- Job: at the loading end of a rack's right wall, pass 13 film frames while the rack stands, and bar them all once it is lifted or turned over.
- Datum: y from the closed end, z from the table, x outward from the wall's inner face.
- Wall: 12 thick, 205 high, ends at y 234; the rack may reach y 320. Grooves 4 high, 6.8 deep, floors at z 13 and every 12.7; over their last 5 before y 234 they flare by 0.8 up and down.
- Seated frames: 1.2 thick, radius 148 about y 141, x −132, with side flats 276 apart, so that they reach x 6. They may slide 4 at most, and enter 1.5 high or low.
- Outer pocket 4 deep from y 179, z 6.5 to 201.5. A window, y 203 to 209, z 8 to 195, opens the grooves from x 2 outward.
- Four bushes: y 190 and 222, z 34.05 and 173.75; neck 7.7, flange 13, guiding groove x 8.8 to 10.6.
- Spring, 5 diameter, against z 195: 6 N at 19 long, 4 N at 25.
- Travel: 6 down, 4 up.
- 1,000 yearly; washed, no grease.

The wall ends some 26 mm ahead of the frame rims, too far to hold them within 4 mm. So the comb has two regions: a full-thickness end that stands on the table, and a thin tongue that reaches back in the pocket.

The tongue carries a row of teeth 5 mm wide, starting 0.8 mm ahead of the rims. Dropping 6 mm puts solid metal across each 4 mm groove. Bevels 3 mm long help push home a frame that is slightly out. They rise 1.5 mm, but meet the round rim where it runs only 25° off y, so their slope of 0.5 acts as 0.5 / sin 25° = 1.2, or 50°, and pushes the frame mostly sideways, into its 0.8 mm of play. With friction on bevel and groove floor alike, that works up to tan 25° = 0.47, for frames up to 2 mm out. One further out can jam the bevels or lie past them; the comb then hangs on that frame and leaves the others unbarred, so it must be pushed in by hand before lifting.

Its own grooves are 5 mm high, 0.5 mm clear of the wall's above and below, with flared mouths. Slots 8 mm wide run on the bushes through a 1.6 mm web; their closed ends stop the travel.

I mill it from extruded 6063-T6 flat bar and anodise it. At about 3.2 N it weighs less than the spring's 4 N, so it stays locked upside down. Its top stands 3.5 mm above the wall when open and 2.5 mm below when locked, which shows its state.

The model, in build123d:

```python
"""Lock comb."""

from math import sqrt
from build123d import *

FRAME_D = 296
WIDTH, DEPTH, HEIGHT, WALL = 288, 282, 205, 12
INSIDE, MIDDLE = WIDTH / 2 - WALL, DEPTH / 2
RIGHT = 1
SEAM = 234  # where the wall ends
INSIDE_R, OUTSIDE_R, EDGE = 4.5, 1, 0.5
SLOTS, PITCH, FIRST_FLOOR = 13, 12.7, 13
GROOVE_H, GROOVE_DEPTH = 4, 6.8  # the roots in the rack's two walls are 277.6 apart, 1.6 over the frames' flats
MOUTH = (10, 2)
ROOT_LEAD = 0.4  # the root falls away along each flare, so that a frame's corner can't catch
GROOVE_Z = [FIRST_FLOOR + GROOVE_H / 2 + i * PITCH for i in range(SLOTS)]
RIB_Z = [z + PITCH / 2 for z in GROOVE_Z]
COVER_Z = 182
COVER_GROOVE_H = 10
TOP_RAIL = HEIGHT - COVER_Z - COVER_GROOVE_H
SET_SCREW_INSET = 4.5
COMB_Y, COMB_PROUD, COMB_GROOVE_H = SEAM + 0.6, 3.5, 5
DROP, RISE = 6, COMB_PROUD + 0.5  # in a stack it rides up on the comb below
RACK_HOLE_D, RACK_HOLE_Y = 4, 270  # a plain hole, used to hang it for anodising
POCKET_Y = 179
TONGUE_Z = (17, 193)
TEETH_W, TEETH_FACE, TEETH_Z, TEETH_LEAD = 5, 2.5, (GROOVE_Z[0] + COMB_GROOVE_H / 2, 176), (3, 1.5)
FRAME_PLAY = 0.8  # between the teeth and a frame at its stops
TEETH_Y = MIDDLE + sqrt((FRAME_D / 2) ** 2 - (INSIDE + TEETH_FACE) ** 2) + FRAME_PLAY + TEETH_W / 2
GUIDE_Y, GUIDE_Z = (190, 222), (RIB_Z[1], RIB_Z[12])
GUIDE_SLOT_W, REBATE_W, REBATE_DEPTH, WEB_T = 8, 14, 1.5, 1.6
BUSH_D = 7.7
TONGUE_FACE = WALL - REBATE_DEPTH - WEB_T
STANDING = (Align.CENTER, Align.CENTER, Align.MIN)


def bore(at, along, d, depth):
    """Cuts a hole in the part that is being built."""
    add(Solid.make_cylinder(d / 2, depth, Plane(at, z_dir=along)), mode=Mode.SUBTRACT)


def rounded(corners, inside=()):
    """A polygon with round corners; those whose numbers are in `inside` take the cutter's radius."""
    with BuildSketch() as shape:
        Polygon(*corners, align=None)
        for i, corner in enumerate(corners):
            fillet(shape.vertices().sort_by_distance((*corner, 0))[0], INSIDE_R if i in inside else OUTSIDE_R)
    return shape.face()


def comb_outline():
    top, tip, (low, high) = HEIGHT + COMB_PROUD, POCKET_Y + 1, TONGUE_Z
    return rounded([(COMB_Y, 0), (DEPTH, 0), (DEPTH, top), (COMB_Y, top),
                    (COMB_Y, high), (tip, high), (tip, low), (COMB_Y, low)], inside=(4, 7))


def guide_slots():
    """Closed and open end of each slot; the lower ones stop the comb's drop, the upper ones its rise."""
    slack = (GUIDE_SLOT_W - BUSH_D) / 2
    ends = (GUIDE_Z[0] + DROP - slack, TONGUE_Z[0] - REBATE_W), (GUIDE_Z[1] - RISE + slack, TONGUE_Z[1] + REBATE_W)
    return [((y, closed), (y, beyond)) for closed, beyond in ends for y in GUIDE_Y]


def slot_outline(ends, width):
    with BuildSketch() as slot:
        SlotCenterPoint((Vector(ends[0]) + Vector(ends[1])) / 2, ends[0], width)
    return slot.face()


def groove_flank(start, end, height, mouth):
    """Places along a frame groove, and half its height at each."""
    return [(start, height / 2), (end - mouth[0], height / 2), (end, height / 2 + mouth[1])]


def comb_flank():
    """The teeth are bevelled, to nudge a frame home as they drop and to lead it out when they are up."""
    start, (length, rise) = TEETH_Y - TEETH_W / 2, TEETH_LEAD
    return [(start, COMB_GROOVE_H / 2 + rise), *groove_flank(start + length, DEPTH, COMB_GROOVE_H, MOUTH)]


def grooved_wall(outline, side, flank, cover_z):
    """A wall lying flat: x along the grooves, y up the cassette, the inner face on z = 0."""
    start, flare, end, root = flank[0][0], flank[-2][0], flank[-1][0], side * GROOVE_DEPTH
    with BuildPart() as grooves:
        with BuildSketch():
            with Locations([(0, z) for z in GROOVE_Z]):
                Polygon(*[(x, -y) for x, y in flank], *flank[::-1], align=None)
        extrude(amount=side * WALL)
        with BuildSketch(Plane.XZ):
            Polygon((start, -root), (end, -root), (end, root + side * ROOT_LEAD), (flare, root), (start, root), align=None)
        extrude(amount=HEIGHT, both=True, mode=Mode.INTERSECT)
    with BuildPart() as wall:
        extrude(outline, WALL, dir=(0, 0, side))
        chamfer(wall.faces().filter_by(Axis.Z).edges(), EDGE)
        add(grooves.part, mode=Mode.SUBTRACT)
        with BuildSketch():
            with Locations((0, cover_z)):
                Rectangle(end, COVER_GROOVE_H, align=Align.MIN)
        extrude(amount=root, mode=Mode.SUBTRACT)
    return wall.part


with BuildPart() as comb:
    add(grooved_wall(comb_outline(), RIGHT, comb_flank(), COVER_Z + COMB_PROUD))
    with BuildSketch():  # thinned to the tongue, all but the teeth
        Rectangle(COMB_Y, HEIGHT, align=Align.MIN)
        with Locations((TEETH_Y, TEETH_Z[0])):
            Rectangle(TEETH_W, TEETH_Z[1] - TEETH_Z[0], align=STANDING[1:], mode=Mode.SUBTRACT)
    extrude(amount=TONGUE_FACE, mode=Mode.SUBTRACT)
    Box(COMB_Y, HEIGHT, TEETH_FACE, align=Align.MIN, mode=Mode.SUBTRACT)
    for ends in guide_slots():
        extrude(slot_outline(ends, GUIDE_SLOT_W), WALL, mode=Mode.SUBTRACT)
        extrude(Pos(Z=WALL) * slot_outline(ends, REBATE_W), -REBATE_DEPTH, mode=Mode.SUBTRACT)
    bore((RACK_HOLE_Y, HEIGHT + COMB_PROUD, SET_SCREW_INSET), (0, -1, 0), RACK_HOLE_D, TOP_RAIL)

result = comb.part
```
